Hoses and dirt must be kept off a 70 × 180 mm circuit board that lies flat in the middle of an indoor robot. Heights count from the board's top face: four pillars with M3 threads end at 20 mm, at (±24, ±84) from the board's middle, cable looms hang overhead at 28 mm, and plugs 11 mm high stick out past both long edges. Beyond each end of the board, 166 mm from its middle, two 6 mm air hoses in push-in fittings cross the cover's way out, 24 mm to either side of the middle line. The cover carries no load, has to come out along the board's length with the looms in place, and is made once a year.

This is a roof, not a box. The plugs leave through both long sides, so a full-depth wall would block them. I make a shallow channel with a skirt along each long edge and open ends. The skirts end 15 mm above the board, 4 mm over the plugs.

Inside, the channel is 72 mm wide, 1 mm more than the board on each side, and it is 180 mm long. Its top lies at 21 mm, about 7 mm below the looms. The hoses beyond the board's ends stand in the way of its 74 mm outside width. With the air off, the two hoses on one side pulled from their fittings and held aside, and the four screws out, it can be lifted slightly and slid out lengthwise on that side.

With no load, 1 mm sheet is enough, stiffened by the two bends. 5052-H32 takes the 1 mm inside radius. Four 3.4 mm holes meet the pillars. It is laser cut, bent twice on the brake, and powder coated black.

The part in build123d (millimetres):

```python
"""Board cover. A shallow channel that keeps hoses and dirt off the board, and slides out lengthwise under the looms. x runs across the board and y along it; z = 0 is the roof's underside, 20 mm above the board's top face"""

import math
from typing import NamedTuple
from build123d import *

M3_CLEAR = 3.4
LEAD_IN = 0.4
BOARD_W = 70
BOARD_L = 180
BOARD_HOLE = (24, 84)
COVER_T, COVER_BEND, COVER_W, COVER_SKIRT = 1, 1, BOARD_W + 2, 6
SIGNS = (-1, 1)
DOWN = (0, 0, -1)
UNDER_TOP = (Align.CENTER, Align.CENTER, Align.MAX)


class Hole(NamedTuple):
    """A hole from its mouth. depth is that of the full diameter; a tapped one has a pitch and a thread length."""

    at: tuple
    along: tuple
    d: float
    depth: float
    reamed: bool = False
    pitch: float = 0
    thread: float = 0
    lead: float = LEAD_IN

    @property
    def core(self):
        return round((self.d - self.pitch) * 20) / 20

    @property
    def point(self):
        return self.core / 2 / math.tan(math.radians(59))

    @property
    def mouth(self):
        """A frame on the mouth, its z pointing out of the piece."""
        return Plane(self.at, z_dir=-Vector(self.along)).location


def drill(holes):
    """Cuts holes into the part that is being built, with the drill's point, the thread and a lead-in on reamed ones."""
    for hole in holes:
        with Locations(hole.mouth):
            Cylinder(hole.core / 2, hole.depth, align=UNDER_TOP, mode=Mode.SUBTRACT)
            if hole.thread:
                Cylinder(hole.d / 2, hole.thread, align=UNDER_TOP, mode=Mode.SUBTRACT)
            if hole.reamed:
                Cone(hole.d / 2, hole.d / 2 + hole.lead, hole.lead, align=UNDER_TOP, mode=Mode.SUBTRACT)
        with Locations(hole.mouth * Pos(0, 0, -hole.depth)):
            Cone(0, hole.core / 2, hole.point, align=UNDER_TOP, mode=Mode.SUBTRACT)


COVER_SCREWS = [(a * BOARD_HOLE[0], b * BOARD_HOLE[1]) for a in SIGNS for b in SIGNS]

t, w, edge = COVER_T, COVER_W / 2, COVER_T - COVER_SKIRT
half = [(w, 0), (w, edge), (w + t, edge), (w + t, t)]
with BuildPart() as part:
    with BuildSketch(Plane.XZ) as section:
        Polygon(*half, *((-x, z) for x, z in half[::-1]), align=None)
        for z, radius in ((0, COVER_BEND), (t, COVER_BEND + t)):
            fillet([v for v in section.vertices() if abs(v.Y - z) < 0.01 and abs(abs(v.X) - w - z) < 0.01], radius)
    extrude(amount=BOARD_L / 2, both=True)
    drill([Hole((x, y, t), DOWN, M3_CLEAR, 2 * t) for x, y in COVER_SCREWS])

result = part.part
```
